Before each dive the air in an underwater camera housing is thinned with a hand pump to prove its seals. The pump's bought coupling has too short a stem for the wall, so a piece between them is wanted, 400 times a year.

- Wall: 13.2 mm thick with a 10.1 mm hole. Outside it has a flat seat 20 mm in diameter; inside, a flat 17 mm wide.
- Coupling: M10 x 1 stem, 5.5 mm long, under a 12 mm step. It seals on a flat face with a 12 x 1.5 mm O-ring, 15 mm over all.
- The joint to the wall uses the same size of ring.
- Air must pass from the coupling to the inside.
- Outside pressure reaches 6 bar of seawater, which pushes the fitting inward with about 106 N.

Everything here is round or hexagonal, so it is turned from 15 mm hexagon brass bar and nickel plated. The bar's own flats take the spanner, and its corners fit inside the 20 mm seat.

The M10 x 1 stem is 18 mm long. It passes the 13.2 mm wall and a 3 mm nut with 1.8 mm to spare. A step 12 mm wide and 1.2 mm high bears on the seat and sets the ring's squeeze at 20%. It also carries the water's push, so the nut does not.

The head ends 11 mm above the seat. Its M10 hole is 8.5 mm deep, which takes the coupling's 5.5 mm stem with room for the tap's lead and leaves 2.5 mm of metal above the level of the seat. The end face is the coupling's sealing face. A 4 mm hole runs right through for the air.

The part in OpenSCAD (millimetres):

```openscad
// Valve adapter.

$fn = 96;

GLAND_M = 10;
GLAND_AF = 15;
STEP_D = 12;
STEP_H = 1.2;
NECK_D = 8.6;
ADAPTER_H = 11;
ADAPTER_L = 18;
GROOVE_W = 1.6;

eps = 0.01;

// Revolves corners [diameter, z] about the z axis.
module turned(corners) {
    rotate_extrude()
        polygon([for (c = corners) [c[0] / 2, c[1]]]);
}

// A hexagon whose top corners are turned off.
module hexagon(af, z0, z1) {
    intersection() {
        translate([0, 0, z0])
            cylinder(h = z1 - z0 + eps, d = af / cos(30), $fn = 6);
        turned([
            [0, z0 - eps],
            [1.2 * af, z0 - eps],
            [1.2 * af, z1 - 0.1 * af * tan(30)],
            [af, z1],
            [0, z1]
        ]);
    }
}

// M10 x 1 below a step that sets the squeeze of the O-ring round it.
module threaded_stem(length) {
    turned([
        [0, STEP_H + eps],
        [STEP_D, STEP_H + eps],
        [STEP_D, 0],
        [NECK_D, 0],
        [NECK_D, -GROOVE_W],
        [GLAND_M, -GROOVE_W],
        [GLAND_M, 0.7 - length],
        [NECK_D, -length],
        [0, -length]
    ]);
}

difference() {
    union() {
        hexagon(GLAND_AF, STEP_H, ADAPTER_H);
        threaded_stem(ADAPTER_L);
    }
    translate([0, 0, -ADAPTER_L - eps])
        cylinder(h = ADAPTER_L + ADAPTER_H + 2 * eps, d = 4);
    translate([0, 0, ADAPTER_H - 8.5])
        cylinder(h = 8.5 + eps, d = GLAND_M);
}
```
